The insulation of a muffle furnace is packed into an inner casing, round which a fan blows cooling air. Two identical pieces, left and right, form its sides, floor and top. That makes 7,200 pieces a year.

Inside, the casing is 412 mm wide and 350 mm high. It is 413 mm long: the lining, then 20 mm for the rear wall's flanges. Lining and heater weigh about 27 kg. From the front end, on the centreline:

- A front wall laps 19 mm over the outside of floor and top; it fits over 352 mm.
- Two cross-bearers, 18 mm wide, support the floor at 52 and 312 mm.
- The rear wall's flanges lie inside the floor and top. Their 3.2 mm screw holes are at 404 mm, 30 and 170 mm to each side of the centreline.

The packed casing is lowered through an opening 418 mm wide. The case's outer skin, which must stay cool, stands 243.5 mm from the centreline on each side.

Each piece is a plain channel: one whole side, with half the floor and half the top. A complete box from one sheet would close round the folding tool; two channels need only two bends each.

The material is 1 mm galvanised DX51D, laser-cut and folded. It stays unpainted, because a bright zinc surface radiates less heat to the outer skin than paint would. At 1 mm, the lap under the front wall comes out at 350 + 2 = 352 mm, and the casing is 414 mm wide, 4 mm less than the opening.

The legs are 206.8 mm long, 0.2 mm short of the centreline. The two halves therefore never push each other apart, and the bearers and front wall bridge the seam.

Each leg has two 5 mm holes, 9 mm from the rear edge, for the rear wall's screws. Both legs have the same holes, so the piece turned over serves the other side.

CAD program (CadQuery, mm):

```python
"""Casing half. One side of the inner casing with half its floor and top; origin in the middle of the side, x to the back"""

import cadquery as cq

THIN = 1
SEAM = 0.2
LIP = 20
CLEAR = 5
CHAMBER_W = 200
CHAMBER_H = 120
MUFFLE_Y = 45
MUFFLE_L = 300
MUFFLE_WALL = 28
MUFFLE_W, MUFFLE_H, MUFFLE_END = CHAMBER_W + 2 * MUFFLE_WALL, CHAMBER_H + 2 * MUFFLE_WALL, MUFFLE_Y + MUFFLE_L
BRICK_H = 65
FLOOR_T, WALL_T, ROOF_T, BACK_T, LINING_Y, BOARD_PLAY = 25, 70, 75, 65, 33, 1
BLANKET = 8  # soft 10 mm blanket as packed: it takes up the fired muffle's scatter and growth
TUNNEL_W = MUFFLE_W + 2 * BLANKET
TUNNEL_H = BRICK_H + MUFFLE_H + BLANKET
BACK_Y = MUFFLE_END + 2 * BLANKET
BULKHEAD_Y = BACK_Y + BACK_T
CASING_W, CASING_H, CASING_L = TUNNEL_W + 2 * WALL_T, FLOOR_T + TUNNEL_H + ROOF_T + BOARD_PLAY, BULKHEAD_Y + LIP - LINING_Y
CASING_Y = LINING_Y + CASING_L / 2
BULKHEAD_SCREWS, BULKHEAD_SCREW_Y = (-170, -30, 30, 170), 11


def channel(web, legs, length):
    """A thin folded channel along x, by its outside sizes; the back lies on z = 0 and the legs point down."""
    base = cq.Workplane("XY", origin=(0, 0, -legs))
    outside = (
        base.box(length, web, legs, centered=(True, True, False))
        .edges("|X and >Z")
        .fillet(2 * THIN)
    )
    inside = (
        base.box(length, web - 2 * THIN, legs - THIN, centered=(True, True, False))
        .edges("|X and >Z")
        .fillet(THIN)
    )
    return outside.cut(inside)


reach = CASING_W / 2 + THIN
screws = (
    cq.Workplane("XZ")
    .pushPoints([(BULKHEAD_Y + BULKHEAD_SCREW_Y - CASING_Y, x - reach) for x in BULKHEAD_SCREWS])
    .circle(CLEAR / 2)
    .extrude(CASING_H, both=True)
)
half = channel(CASING_H + 2 * THIN, reach - SEAM, CASING_L).cut(screws)

result = half
```
